The drive wheels of a 100 g cat toy need a grippy tread that can't be clawed off. The rim is hard plastic. From its inner face at z = 0, it has a 1 mm flange, a groove to z 3.1 and a second flange to z 4. The flanges are 33.4 mm across and the groove's floor 30.4 mm.

The axle must ride 18 mm above the floor, and the body's arch leaves a radius of 19.8 mm. The motor gives up to 16 mN m at the wheel, and a leaning hand presses 25 N on the tread. Floors are wood, tile and thin rugs, which it mustn't mark. It goes on by hand, without glue. 100,000 a year.

It has to stretch over a flange, grip by itself and be soft on floors. TPE does all three and moulds like any other plastic.

The bead fills the groove and is moulded 29.6 mm across, 0.8 mm less than the groove's floor, so it sits stretched and grips against the motor's torque. To go on, it stretches from 29.6 to 33.4 mm, about 13%, which hands can manage. The flanges then hold it sideways against claws.

The tread covers the full 4 mm of the rim. On the rim it is crowned: 36 mm across in the middle and 34 mm at the edges, so the wheel touches on a narrow band and turns on the spot with little scrubbing. At the edges 0.3 mm of rubber still covers the hard flanges. The mould parts round the crown.

Stretching the bead by 0.4 mm in radius also lifts the tread by about 0.35 mm. Moulded at its fitted size, the tread would carry the axle at about 18.35 mm (√(18² + 15.2² − 14.8²) = 18.33), and its edges would stand as far off the flanges, where a claw could get under. So the tread is moulded 0.7 mm smaller across: 35.3 mm at the crown, 33.3 mm at the edges and 32.7 mm inside them, over the flanges. On the rim, the crown then comes to the 18 mm that the axle needs (√(17.65² + 15.2² − 14.8²) = 17.99), and the edges lie on the flanges.

CAD program (CadQuery, mm):

```python
"""Tyre. Its bead is moulded smaller than the groove, and grips it with about four times the stall torque.
z is measured from the middle of the toy, so the rim's inner face lies at z = 24."""

import cadquery as cq

PLAY = 0.1
WHEEL_R = 18
RIM_R = 16.7
WHEEL_IN = 24
RIM_OUT = 28
GROOVE_R, FLANGE_T, TYRE_GRIP = 15.2, 1, 0.4
# The stretched bead lifts the tread by this much, so the tread is moulded that much smaller in radius
TREAD_LIFT = 0.35

crown, seat = WHEEL_R - TREAD_LIFT, RIM_R - TREAD_LIFT
middle, edge, groove_to, bead = (WHEEL_IN + RIM_OUT) / 2, seat + 0.3, RIM_OUT - FLANGE_T + PLAY, GROOVE_R - TYRE_GRIP

result = (
    cq.Workplane("XZ")
    .moveTo(edge, WHEEL_IN)
    .threePointArc((crown, middle), (edge, RIM_OUT))
    .lineTo(seat, RIM_OUT)
    .lineTo(seat, groove_to)
    .lineTo(bead, groove_to)
    .lineTo(bead, WHEEL_IN + FLANGE_T)
    .lineTo(seat, WHEEL_IN + FLANGE_T)
    .lineTo(seat, WHEEL_IN)
    .close()
    .revolve(360, (0, 0, 0), (0, 1, 0))
)
```
